Hoses that hang beside a robot's lower arm can swing against its painted iron front. A replaceable part is wanted there to take the rubbing and knocks, so that the casting keeps its paint. The arm has two M6 threads, 36 mm apart along its length, through a wall about 10 mm thick. The flat strip round them reaches 45 mm to one side of the screws' line and about 30 mm to the other, where the casting starts to round off. The hose is a corrugated conduit of 45 mm outside diameter. One is fitted to each of 1,500 arms a year, in a hall with dust and oily mist.

The part only has to stand between hose and casting and be easy to change, so it is a small flat block on two screws. It is laser cut from 6061-T6 and left bare: the metal is hard against a plastic hose, and needs no paint that could rub off.

It measures 60 × 40 mm, which keeps it on the flat strip with 10 mm to spare before the rounding. The 8 mm thickness holds the hose off the paint round about. Corners have a 4 mm radius so that they don't catch the conduit's ribs. That rounds the outline only, and a hose that swings in from the side would still drag its ribs over sharp edges round the outer face. So these edges are rounded too, to 2 mm.

The two 6.6 mm holes are countersunk at 90° to 13.5 mm across in the outer face, for M6 × 16 countersunk screws. In plain holes, the heads of M6 cap screws would stand 6 mm proud. Only 26 mm would be free between them, and a 45 mm hose that lies across would touch the heads first. One that lies along the arm over the screws would ride on them, 6 mm clear of the pad. That would be the price of a part with no second operation, and it is too high: steel heads would take the rubbing in the pad's place, and wear the hose. So after the laser the pad is clamped once more, and the sinks and the rounded edges are cut from its outer face. The sink is about 3.5 mm deep, which leaves 4.5 mm of plain hole under it, and the heads lie flush. The screws reach 8 mm into the arm's threads. The hose should still be inspected there.

The part in OpenSCAD (millimetres):

```openscad
// Wear pad.

$fn = 96;

eps = 0.01;

length = 60;
width = 40;
thickness = 8;
corner = 4;
hole_d = 6.6;
hole_xs = [-18, 18];
pad_edge = 2;     // radius round the outer face, over which a hose swings in
pad_sink = 13.5;  // across the 90 degree countersinks: the screws' heads lie flush, clear of the hose

// An upright corner post, its top edge rounded.
module post() {
    rotate_extrude()
        polygon([
            [0, 0],
            [corner, 0],
            for (a = [0 : 3.75 : 90])
                [corner - pad_edge + pad_edge * cos(a), thickness - pad_edge + pad_edge * sin(a)],
            [0, thickness]
        ]);
}

module blank() {
    hull()
        for (x = [-1, 1], y = [-1, 1])
            translate([x * (length / 2 - corner), y * (width / 2 - corner), 0])
                post();
}

module screw_hole() {
    translate([0, 0, -eps])
        cylinder(d = hole_d, h = thickness + 2 * eps);
    // a cone that runs out 1 above the face
    translate([0, 0, thickness - pad_sink / 2])
        cylinder(r1 = 0, r2 = pad_sink / 2 + 1, h = pad_sink / 2 + 1);
}

difference() {
    blank();
    for (x = hole_xs)
        translate([x, 0, 0])
            screw_hole();
}
```
